Please design the door over the operator's panel of a cleanroom vehicle. It keeps hands off the keys, but the text display must stay readable.

Datum: x from the opening's middle, z from its lower edge, seen from outside. The opening is 280 wide and 135 high, in a flat plastic face that runs on to x ±165 and z 147. Nothing of the door may hang below z 0.

The hinge is bought and bonded: 120 long, centred at z 70, pin at x −149.7, knuckles 5 mm in diameter that lie on the face. Its two leaves are 0.8 thick, reach 9.5 from the pin, and need 1.8 of depth when folded together. The door opens by 180°. A cam lock with an M12 body goes at (129, 104). The display's glass is 170 x 48, centred at (−50, 95), and comes forward into the door.

Staff wipe it with alcohol. 60 a year.

The hinge settles the thickness. With knuckles 5 mm across lying on the face, a 5 mm plate ends level with them. A thinner folded door would leave the hinge standing proud, and its folds would be harder to wipe.

The plate is 294 x 142, so it laps the opening by 7 mm at both sides and at the top. A rebate 1.8 deep on the back takes both folded leaves, so the door shuts flat on its face. It is milled with a 12 mm cutter and runs past the leaves' ends, which leaves room for their square corners.

The window is 171 x 49, half a millimetre round the glass. The lock passes through a 12.3 mm hole.

5052 plate is laser-cut, rebated and powder coated. It has no bends and needs no tooling.

The model, in CadQuery:

```python
"""Front door, where it sits on the vehicle: x is the brief's, the brief's z 0 is z 651 here, and the plastic face lies at y -530 and looks toward -y."""

import cadquery as cq

LENGTH = 1060
COWL_Z = 651
DOOR = (294, 142)
DOOR_PROUD = 5
DOOR_LOCK = (129, 755)
KNUCKLE = DOOR_PROUD
LEAF = (9.5, 0.8, 120)
REBATE = 12
REBATE_DEEP = 1.8
HINGE_AT = (-DOOR[0] / 2 - KNUCKLE / 2 - 0.2, -LENGTH / 2 - KNUCKLE / 2, COWL_Z + 10 + LEAF[2] / 2)
REBATE_AT = (HINGE_AT[0] + LEAF[0] + 1 - REBATE / 2, HINGE_AT[2])
DISPLAY, DISPLAY_AT = (170, 48), (-50, 746)
PANEL_Y = -515


def at_y(y):
    """A workplane across y, drawn in x and z; it looks toward -y."""
    return cq.Workplane("XZ", origin=(0, y, 0))


def oblong(y, wide, high, radius, at, height):
    """A plate with rounded corners, raised from y toward -y."""
    return at_y(y).moveTo(*at).rect(wide, high).extrude(height).edges("|Y").fillet(radius)


def make_rear_door():
    """The same plate without a window, which also serves at the vehicle's rear. It lies on the plastic face, with a rebate for its hinge at the left and a hole for its lock at the right."""
    y, (wide, high) = -LENGTH / 2, DOOR
    rebate = at_y(y).moveTo(*REBATE_AT).slot2D(LEAF[2] + REBATE, REBATE, 90).extrude(REBATE_DEEP)
    lock = at_y(y).moveTo(*DOOR_LOCK).circle(12.3 / 2).extrude(DOOR_PROUD)
    return oblong(y, wide, high, 2, (0, COWL_Z + high / 2), DOOR_PROUD).cut(rebate).cut(lock)


window = oblong(PANEL_Y, DISPLAY[0] + 1, DISPLAY[1] + 1, 1, DISPLAY_AT, 30)

result = make_rear_door().cut(window)
```
